A backward-curved fan wheel, 355 mm across with seven blades, needs its front cover, which leads 1,000 m³/h from a fixed inlet into the blades at 1,400 rpm. Heights are from the back plate's blade face, on the wheel's axis: the inlet's throat is 235 mm in outside diameter, runs straight from 97 mm down to its end at 92.5 mm, and should sit inside the cover with a 2.5 mm radial gap and 4 mm of overlap, while the air passage is to be about 62 mm high at the rim. The blades are cut to follow the cover, and each has an upright peg of 3.5 x 1.5 mm at 153.9 mm radius to locate it; the air is clean, at 5 to 40 °C, and 4,000 covers are needed each year.

This is a round, thin shell that must run true, so it is spun from 1.5 mm aluminium 5052, which forms easily and welds to the blades. The spinning load is slight: at 26 m/s the hoop stress is 2,680 x 26² = 1.8 MPa.

The eye is 240 mm inside, which leaves 2.5 mm round the throat. Its collar rises to 96.5 mm and is straight for the top 5 mm, so the gap stays parallel over the whole 4 mm of overlap.

A 20 mm bend turns the air outward, and the cone then falls at 12° to the rim. From 140 mm radius to the rim, a flat cover would widen the passage by 27%. The slope holds that to about 12%, so the air slows less between the blades.

Seven 4 mm holes take the pegs. A peg measures 3.8 mm across its corners, so it centres the cover within 0.1 mm, and it can be welded from outside. The holes are drilled in a jig that centres on the eye.

The part in OpenSCAD (millimetres):

```openscad
// Impeller shroud.

$fn = 360;

PLATE_T = 1.5;
RING_T = 1;
THROAT_R = 117;
RING_DEPTH = 34;
WHEEL_R = 177.5;
WHEEL_Z = -125;  // back plate's blade face, from the underside of the plate that carries the inlet; the cover is drawn with this face at 0
EYE_GAP = 2.5;
EYE_OVERLAP = 4;
EYE_R = THROAT_R + RING_T / 2 + EYE_GAP + PLATE_T / 2;
EYE_H = PLATE_T + EYE_OVERLAP - RING_DEPTH - WHEEL_Z;
SHROUD_H = 63;
SHROUD_SLOPE = 12;
SHROUD_BEND = 20;
BLADES = 7;
BLADE_R = 250;
BLADE_CENTRE = 143;  // 20 degrees at the eye, 34 at the rim
BLADE_ANGLES = [for (k = [0 : BLADES - 1]) 360 * k / BLADES];
BLADE_PEG = 34;
PEG_HOLE = 4;
BEND_STEPS = 24;

// The middle of the shroud's cone over the back plate.
function shroud_height(r) = SHROUD_H + (WHEEL_R - r) * tan(SHROUD_SLOPE);

function blade_point(angle, radius = BLADE_R) =
    [radius * cos(angle) - BLADE_CENTRE, radius * sin(angle)];

// One face of the sheet, from the eye to the rim, at a distance
// from its middle line; positive is away from the centre of the bend.
function sheet_face(distance) =
    let (
        turn = 90 - SHROUD_SLOPE,
        centre = [EYE_R + SHROUD_BEND,
                  shroud_height(EYE_R) + SHROUD_BEND * tan(turn / 2)],
        r = SHROUD_BEND + distance
    )
    concat(
        [[EYE_R - distance, EYE_H]],
        [for (i = [0 : BEND_STEPS])
            let (a = 180 + turn * i / BEND_STEPS)
            centre + r * [cos(a), sin(a)]],
        [[WHEEL_R, SHROUD_H] - distance * [sin(SHROUD_SLOPE), cos(SHROUD_SLOPE)]]
    );

module shroud_section() {
    lower = sheet_face(PLATE_T / 2);
    upper = sheet_face(-PLATE_T / 2);
    polygon(concat(lower, [for (i = [len(upper) - 1 : -1 : 0]) upper[i]]));
}

module shroud() {
    difference() {
        rotate_extrude()
            shroud_section();
        for (angle = BLADE_ANGLES)
            rotate([0, 0, angle])
                translate(blade_point(BLADE_PEG))
                    cylinder(d = PEG_HOLE, h = EYE_H, $fn = 96);
    }
}

shroud();
```
